Design the swinging upper arm of a fast delta robot; 450 a year. Datum: shoulder axis, x toward the elbow, y up.

The reducer's output face is 40 mm across, with a 20 H7 recess 6 mm deep. On a 31.5 mm circle it has seven M5 threads at 45° steps and, in the eighth place at 90°, a 5 mm dowel standing 6 mm proud. At x = 180 a 9 mm elbow shaft runs parallel to the shoulder and is clamped against both faces. A 45 mm cap hides the M5 heads; it has a 10 mm pilot bore 1.4 mm deep and a central M5 screw. A cable holder needs M2.5 screws at (64.5, 5.2) and (70.5, −5.2).

Two fixed 13 mm stop heads, at radius 44.5, 57.5° up and radius 45.5, 107° down, must halt the arm at about 35.7° up and 85.7° down. Peak torque is 71 Nm; the elbow also sees 230 N sideways.

Light, stiff and reversing all day: I mill it from 7075. The stops settle the depth. For the arm's edge to meet a 13 mm head at those angles it must lie 10 mm from the centreline, so the arm is 20 mm deep. The hub's blend ends at x = 36, before the contact at x = 41.

Thickness is 10 mm. At the weakest section, through the slot and a screw hole, peak torque bends it to about 90 MPa and the sideways load adds some 130, under half of yield. That doesn't settle its life: reversed, 220 MPa is over the 160 or so that plain 7075 bears for 5 × 10⁸ cycles, and the hole's edge sees more. If both peaks come together in every move, the arm as drawn will crack there. It must then be milled, to the same shape, from titanium 6Al-4V: that bears about 500 reversed, enough even if the hole's edge sees twice the 220, and adds some 70 g. Fatigue is still to be tested, at these loads, and no arm goes into a robot before it has passed. The 5 mm slot sits near the neutral line and takes out 9 g.

A 3 mm spigot centres the arm in the reducer. The dowel enters a blind slot pointing at the spigot, so it sets the angle only, and the seven screws carry the torque by friction. On the front, a short pilot with an M5 thread takes the cap. Spigot, outline and fitting holes come from one set-up. A second group of three small holes lies nearer the elbow.

CAD program (CadQuery, mm):

```python
"""Upper arm."""

import math
import cadquery as cq

ARM_L = 180
CLEAR = {2.5: 2.7, 3: 3.4, 4: 4.5, 5: 5.5, 8: 9, 12: 13.5}
LEAD = 0.3  # lead-in chamfer of small seats
SLIP = 0.03
DOWEL_SLOT = (1, 0.02)  # a slot for a dowel that only clocks a piece: its length and its width over the dowel's diameter
OUT_PCD = 31.5
OUT_HOLES = 8
OUT_RECESS_D = 20
OUT_DOWEL_D = 5
ARM_T, ARM_DEPTH, ARM_HUB_D, ARM_BLEND_R = 10, 20, 45, 35
ARM_SPIGOT_H, ARM_SLOT_DEPTH = 3, 6.3  # the spigot centres the arm; the reducer's dowel clocks it in a blind slot
SLOT_X, SLOT_W = (62, 127), 5
ARM_HOLE_X, ARM_HOLE_DX, ARM_HOLE_Y = (64.5, 124.5), 6, 5.2
CAP_PILOT_D = 10
CAP_PILOT_H = 1.5
ELBOW_BORE = 9


def polar(radius, angle):
    return radius * math.cos(math.radians(angle)), radius * math.sin(math.radians(angle))


def circle_of(diameter, count, start=0):
    return [polar(diameter / 2, start + 360 * k / count) for k in range(count)]


def dowel_slot(diameter, centre, angle, z, depth):
    """It points at the round fit that it is paired with, and takes up the error in their distance."""
    length, width = [diameter + over for over in DOWEL_SLOT]
    return cq.Workplane("XY", origin=(*centre, z)).slot2D(length, width, angle).extrude(depth)


OUT_DOWEL_SPOT, *OUT_SCREW_SPOTS = circle_of(OUT_PCD, OUT_HOLES, 90)
ARM_HOLE_SPOTS = [(x + dx, y) for x in ARM_HOLE_X for dx, y in ((0, ARM_HOLE_Y), (ARM_HOLE_DX, -ARM_HOLE_Y), (-ARM_HOLE_DX, -ARM_HOLE_Y))]

# hub and bar, blended into each other, with the elbow bore
arm = (
    cq.Workplane("XY", origin=(0, 0, -ARM_T / 2))
    .circle(ARM_HUB_D / 2)
    .extrude(ARM_T)
    .pushPoints([(ARM_L / 2, 0)])
    .slot2D(ARM_L + ARM_DEPTH, ARM_DEPTH)
    .extrude(ARM_T)
    .edges("|Z")
    .edges("<X")
    .fillet(ARM_BLEND_R)
    .pushPoints([(ARM_L, 0)])
    .circle(ELBOW_BORE / 2)
    .extrude(ARM_T, combine="cut")
    .edges("%CIRCLE")
    .edges(cq.selectors.RadiusNthSelector(0))
    .chamfer(LEAD)
)

spigot = (
    cq.Workplane("XY", origin=(0, 0, -ARM_T / 2 - ARM_SPIGOT_H))
    .circle((OUT_RECESS_D - SLIP) / 2)
    .extrude(ARM_T / 2 + ARM_SPIGOT_H)
    .faces("<Z")
    .edges()
    .chamfer(LEAD)
)
pilot = (
    cq.Workplane("XY")
    .circle((CAP_PILOT_D - 2 * SLIP) / 2)
    .extrude(ARM_T / 2 + CAP_PILOT_H)
    .faces(">Z")
    .edges()
    .chamfer(LEAD)
)

# everything that goes right through
openings = (
    cq.Workplane("XY", origin=(0, 0, -ARM_T))
    .circle(5 / 2)
    .pushPoints([(sum(SLOT_X) / 2, 0)])
    .slot2D(SLOT_X[1] - SLOT_X[0], SLOT_W)
    .pushPoints(OUT_SCREW_SPOTS)
    .circle(CLEAR[5] / 2)
    .pushPoints(ARM_HOLE_SPOTS)
    .circle(CLEAR[2.5] / 2)
    .extrude(2 * ARM_T)
)

arm = arm.union(spigot).union(pilot).cut(openings)

# blind dowel slot with its lead-in
x, y = OUT_DOWEL_SPOT
reach = OUT_DOWEL_D / 2 + 1
arm = (
    arm.cut(dowel_slot(OUT_DOWEL_D, OUT_DOWEL_SPOT, 90, -ARM_T / 2, ARM_SLOT_DEPTH))
    .edges(
        cq.selectors.BoxSelector(
            (x - reach, y - reach, -ARM_T / 2 - 0.1),
            (x + reach, y + reach, -ARM_T / 2 + 0.1),
            boundingbox=True,
        )
    )
    .chamfer(LEAD)
)

result = arm
```
